A spring-applied brake needs a moving plate that six springs of 44 N press against a friction disc and an electromagnet pulls back by 0.1 mm, or 0.22 mm when worn. About the shaft axis, the magnet's poles run from 13 to 26 mm and from 42.8 to 58 mm diameter, the friction track from 37 to 43.8 mm, and a toothed hub of 15.2 mm turns in the middle; three 6 mm guide posts stand on a 51 mm circle at 20°, 140° and 260°, three 4.5 mm screw heads on a 50 mm circle at 60°, 180° and 300°, and the springs, 5.4 mm across, on that circle at 40°, 110°, 160°, 230°, 280° and 350°. At slip the plate passes 2.4 N m to the posts; the air is dry, and 3,000 are needed a year.

This plate is part of the magnet, so it has to be soft steel with enough section for the flux. Its 16.2 mm bore clears the hub by 0.5 mm all round and leaves 325 mm² facing the inner pole. At 3.8 mm thick, the ring section at that pole's edge is π × 26 × 3.8 = 310 mm², nearly as much.

The outline is flat with six notches, which a laser cuts from S235 without a tool. Both faces are ground, because the running gap is only 0.1 mm. Zinc covers the plate except on the friction track.

The guide notches are 6.2 mm wide, so the plate slides on the posts with 0.2 mm of play. They take 2,400 / 25.5 = 94 N between them at slip. The notches for the screw heads are 5.6 mm wide at the foot and widen toward the rim. All six springs land on solid steel between the notches.

CAD program (CadQuery, mm):

```python
"""Armature."""

import math
import cadquery as cq

BRAKE_D = 58
BRAKE_CIRCLE = 50
PLATE_T = 3.8
EDGE_R = 0.8
POST_D, POST_PLAY = 6, 0.2
HEAD_NOTCH_FOOT, HEAD_NOTCH_MOUTH = 5.6, 10.5
SPLINE_MODULE = 0.8
SPLINE_TEETH = 17
SPLINE_D = SPLINE_MODULE * (SPLINE_TEETH + 2)
ARMATURE_BORE = SPLINE_D + 1  # clears the hub's teeth by 0.5 all round
SCREW_ANGLES, POST_ANGLES = (60, 180, 300), (20, 140, 260)


def polar(radius, angle):
    return radius * math.cos(math.radians(angle)), radius * math.sin(math.radians(angle))


def notched_disc(bore, notches):
    """A brake plate with (angle, width at the foot, width at the rim) notches whose round feet lie on the screw circle."""
    foot, rim = BRAKE_CIRCLE / 2, BRAKE_D / 2
    disc = cq.Workplane("XY").circle(rim).circle(bore / 2).extrude(PLATE_T)
    for angle, narrow, wide in notches:
        flare = math.degrees(math.atan2((wide - narrow) / 2, rim - foot))
        u, v = polar(narrow / 2, 90 + flare)
        du, dv = polar(rim - foot + 3, flare)
        notch = (
            cq.Workplane("XY")
            .transformed(rotate=(0, 0, angle))
            .center(foot, 0)
            .moveTo(u, -v)
            .lineTo(u + du, -v - dv)
            .lineTo(u + du, v + dv)
            .lineTo(u, v)
            .threePointArc((-narrow / 2, 0), (u, -v))
            .close()
            .extrude(PLATE_T)
        )
        disc = disc.cut(notch)

    def at_rim_corner(edge):
        c = edge.Center()
        return math.hypot(c.x, c.y) > rim - 0.01 and abs(c.y) > 0.01

    return disc.edges("|Z").filter(at_rim_corner).fillet(EDGE_R)


def armature():
    guides = [(a, POST_D + POST_PLAY, POST_D + POST_PLAY) for a in POST_ANGLES]
    return notched_disc(ARMATURE_BORE, guides + [(a, HEAD_NOTCH_FOOT, HEAD_NOTCH_MOUTH) for a in SCREW_ANGLES])


result = armature()
```
